Condensation under a PCR plate's seal is prevented by a hot plate pressed on it from above. That hot plate is the part to design; 300 are needed a year.

Datum: centre of its underside.

- It must cover the mouths of 96 wells, an area of about 105 x 69 mm, at an even 105 °C.
- Heat comes from a 60 W adhesive mat, 82 x 70 x 1.5, in the middle of the top face.
- It hangs in a carrier with a cavity of 130 x 88. At its lowest, the carrier's ceiling is 17 above the datum. From there it must float up 7.5 mm.
- Four compression springs of 11.5 mm outside diameter push it down with 56 to 98 N in total. They need 15 mm of length at the lowest position and 7.5 at the highest.
- Four pins, 4 mm in diameter and 22 long, with a straight knurl on the 8 mm at one end, guide it in upright slots in the carrier's side walls. The slots are at y = ±12, between 65 and 73 mm from the centre. The pins sit 4 above the datum.

Even heat comes first. The mat ends 11 mm short of the outer wells' edge, so the plate itself must carry heat outwards. I use milled 6061 aluminium, 8 mm thick.

At 116 x 76 mm it covers the wells with at least 3 mm to spare and keeps 6 mm or more from the carrier's walls. Its weight of about 0.18 kg warms by 80 °C in 0.18 x 900 x 80 / 60 = 216 s, before losses.

The springs stand in 12 mm pockets near the corners, 98 x 52 apart, which is 2 mm clear of the mat. The pockets are 6 deep. When the platen is fully up, only 1.5 mm remains between its top and the ceiling, and the pockets add the length that the springs need.

The pins are pressed 8 mm into reamed holes at mid-thickness, with 2 mm of metal above and below. They then reach 72 from the centre, almost through the carrier's walls.

The model, in build123d:

```python
"""Platen. The brief's datum, the centre of the underside, lies at (0, 116.5, 189.5) here."""

from build123d import *

CUT = Mode.SUBTRACT
RIGHT = (1, 0, 0)
REAR = (0, 1, 0)
UP = (0, 0, 1)
SIDES = (-1, 1)


def aim(at, z, x=None):
    """The place at a point, with the piece's z (and x) along the ways given."""
    return Location(Plane(at, x_dir=x, z_dir=z))


def square(a, b=None, u=0, v=0):
    """The four corners of an a x b pattern about (u, v)."""
    return [(u + i * a / 2, v + j * (b or a) / 2) for i in SIDES for j in SIDES]


COVER_TRAVEL = 130
CAM_RUN = 13.5
PLATEN_Y = COVER_TRAVEL - CAM_RUN
PLATEN_Z = 189.5
PLATEN_SIZE = (116, 76, 8)
PLATEN_PINS = [(PLATEN_Y + s * 12, PLATEN_Z + 4) for s in SIDES]
PLATEN_SPRINGS = square(98, 52, v=PLATEN_Y)


def flanks(x, points, out=1):
    """Places at (y, z) on both sides, at x and -x, facing outward or inward."""
    return [aim((s * x, y, z), (s * out, 0, 0)) for s in SIDES for y, z in points]


def pads(w, h, r=0, at=((0, 0),)):
    with BuildSketch() as s, Locations(*at):
        RectangleRounded(w, h, r) if r else Rectangle(w, h)
    return s.sketch


def discs(d, at=((0, 0),)):
    with BuildSketch() as s, Locations(*at):
        Circle(d / 2)
    return s.sketch


def outline(*corners):
    """A polygon; a corner's third number is its radius."""
    with BuildSketch() as s:
        Polygon(*[c[:2] for c in corners], align=None)
        for u, v, r in (c for c in corners if len(c) > 2):
            fillet(s.vertices().sort_by_distance((u, v, 0))[0], r)
    return s.sketch


def prism(sketch, axis, start, end, mode=Mode.ADD):
    """Extrudes a sketch, drawn in (y, z), (x, z) or (x, y), along X, Y or Z."""
    plane, way = {"X": (Plane.YZ, RIGHT), "Y": (Plane.XZ, REAR), "Z": (Plane.XY, UP)}[axis]
    return extrude(Pos(Vector(way) * min(start, end)) * (plane * sketch), abs(end - start), dir=way, mode=mode)


def blind(place, d, depth):
    """A drilled hole with its point."""
    revolve(place * (Plane.XZ * outline((0, 0), (d / 2, 0), (d / 2, -depth), (0, -depth - 0.3 * d))), place.z_axis, mode=CUT)


w, h, t = PLATEN_SIZE
with BuildPart() as p:
    prism(pads(w, h, 2, [(0, PLATEN_Y)]), "Z", PLATEN_Z, PLATEN_Z + t)
    prism(discs(12, PLATEN_SPRINGS), "Z", PLATEN_Z + 2, PLATEN_Z + t, CUT)
    for place in flanks(w / 2, PLATEN_PINS):
        blind(place, 4, 10)

result = p.part
```
